- Joins a knife's blade clip to the rod that shakes it: 1 mm stroke, 267 times a second, 1,400 m/s² at the ends. Each gram costs 1.4 N.
- Datum: the rod's lower end, on its axis.
- Rod: 5.97 mm tube, oily inside, with a 3 mm cross hole 3.5 mm up. No oil may run through to the blade.
- A steering pin passes that hole: 2.98 mm shank, a 4.2 mm shoulder 5.5 mm from the axis with a roller beyond it, and M3 at its tip, which ends 6 mm beyond the axis.
- Clip: 5.96 mm across, 16 mm long, top end 5 mm below datum. An M4 screw locks it from the side where the pin's tip ends, 14.5 mm below datum.
- 50 N up, and 30 N sideways 31 mm below datum.
- Room: 15 mm bore from datum to 20 mm below; a fixed face 9.5 mm above.
- 800 a year.

It has to grip a rod without slip, and weigh little. I turn it from 42CrMo4 and mill two flats 8 mm apart, leaving full width only along the screws.

The top is slit 0.8 mm wide, down to 3.5 mm below the rod's end. The steering pin's shoulder sits in a spot face on one half and its thread pulls the other, so the pin clamps the rod and carries the roller at once. The rod's end stands 0.2 mm clear, so the pin alone sets the height. Its hole is held to a position of 0.05 mm.

A closed web, 1.5 mm thick, parts the rod's seat from the clip's, and keeps oil from running straight through. It can't keep the blade dry alone: the 0.8 mm slit opens the rod's seat to both flats right down to the web, and oil from an open tube would run out there and down the outside. So I ask the rod's designer for an aluminium plug 3 mm long, glued oil-tight into the rod's 4 mm bore, with its lower face 6 mm above the rod's end, 1 mm clear of the pin's hole. It stops the tube's oil above the pin and the slit, and its 0.1 g costs 0.14 N. As drawn, the rod has no plug and that need is missed: the rod must get it before this is made.

Between the two screws the outside is turned down to 7.6 mm, a 0.8 mm wall round the clip. Bending there is 30 N × 26 mm / 26.4 mm³ = 30 MPa. The lower boss is 13.5 mm across and gives the M4 screw 3.75 mm of thread.

The model, in CadQuery:

```python
"""Blade socket. Its lower end is z = 0, 20.5 mm below the rod's end. Names that end in _Z are heights in the tool, where the rod's end is at 41."""

import cadquery as cq

EDGE = 0.3
M4 = 4


def above(origin, outline):
    """An outline given by heights in the tool, counted from the piece's own origin."""
    return [(d, round(z - origin, 3)) for d, z in outline]


BUSH_BORE = 6
ROD_SEAT_D = BUSH_BORE
ROD_Z = 41
BLADE_L = 31
BLADE_SEATED = 13
BLADE_TIP_Z = 2
CLIP_Z = BLADE_TIP_Z + BLADE_L - BLADE_SEATED
CLIP_L = 16
SOCKET_Z, SOCKET_TOP_Z, SOCKET_D, SOCKET_BOSS_D, SOCKET_FLATS, SOCKET_BORE = 20.5, 49, 12, 13.5, 8, 6
SOCKET_HOLLOW, SOCKET_FLOOR_Z, SOCKET_SLIT = 4.5, 37.5, 0.8  # slit down to the floor: the steering pin draws the two halves onto the rod
ROD_END_ROOM = 0.2  # the rod's end stands clear in its seat: the steering pin alone sets the socket's height
SOCKET_L, SOCKET_STEP_Z = SOCKET_TOP_Z - SOCKET_Z, ROD_Z - ROD_END_ROOM
SOCKET_WAIST = (7.6, 30 - SOCKET_Z, 40 - SOCKET_Z)
SOCKET_OUT = [
    (SOCKET_BOSS_D - 2 * EDGE, 0),
    (SOCKET_BOSS_D, EDGE),
    (SOCKET_BOSS_D, SOCKET_WAIST[1]),
    (SOCKET_WAIST[0], SOCKET_WAIST[1]),
    (SOCKET_WAIST[0], SOCKET_WAIST[2]),
    (SOCKET_D, SOCKET_WAIST[2]),
    (SOCKET_D, SOCKET_L - EDGE),
    (SOCKET_D - 2 * EDGE, SOCKET_L),
]
SOCKET_CLIP_SEAT = above(SOCKET_Z, [(SOCKET_BORE + 2 * EDGE, SOCKET_Z), (SOCKET_BORE, SOCKET_Z + EDGE), (SOCKET_BORE, CLIP_Z + CLIP_L)])
SOCKET_ROD_SEAT = above(SOCKET_Z, [(SOCKET_HOLLOW, SOCKET_FLOOR_Z), (SOCKET_HOLLOW, SOCKET_STEP_Z), (ROD_SEAT_D, SOCKET_STEP_Z), (ROD_SEAT_D, SOCKET_TOP_Z - EDGE), (ROD_SEAT_D + 2 * EDGE, SOCKET_TOP_Z)])
BLADE_SCREW_Z = 26.5
STEER_Z = 44.5
STEER_SEAT_Y = 5.5
STEER_HOLE_D = 3
STEER_SPOT_D = 4.5


def turned(outside):
    """A turned piece, from the diameters and heights of its outside."""
    points = [(0, outside[0][1]), *[(d / 2, z) for d, z in outside], (0, outside[-1][1])]
    return cq.Workplane("XZ").polyline(points).close().revolve(360, (0, 0, 0), (0, 1, 0))


socket = turned(SOCKET_OUT)
for seat in (SOCKET_CLIP_SEAT, SOCKET_ROD_SEAT):
    socket = socket.cut(turned(seat))
socket = socket.intersect(
    cq.Workplane("XY").box(SOCKET_FLATS, SOCKET_BOSS_D + 1, SOCKET_L, centered=(True, True, False))
)

steer_spot = (
    cq.Workplane("XZ", origin=(0, SOCKET_D / 2, STEER_Z - SOCKET_Z))
    .circle(STEER_SPOT_D / 2)
    .extrude(SOCKET_D / 2 - STEER_SEAT_Y)
)
blade_screw_hole = (
    cq.Workplane("XZ", origin=(0, 0, BLADE_SCREW_Z - SOCKET_Z))
    .circle(M4 / 2)
    .extrude(SOCKET_BOSS_D / 2)
)
steer_hole = (
    cq.Workplane("XZ", origin=(0, 0, STEER_Z - SOCKET_Z))
    .circle(STEER_HOLE_D / 2)
    .extrude(SOCKET_BOSS_D, both=True)
)
slit = cq.Workplane("XY", origin=(0, 0, SOCKET_FLOOR_Z - SOCKET_Z)).box(
    SOCKET_D, SOCKET_SLIT, SOCKET_TOP_Z - SOCKET_FLOOR_Z, centered=(True, True, False)
)

result = socket.cut(steer_spot).cut(blade_screw_hole).cut(steer_hole).cut(slit)
```
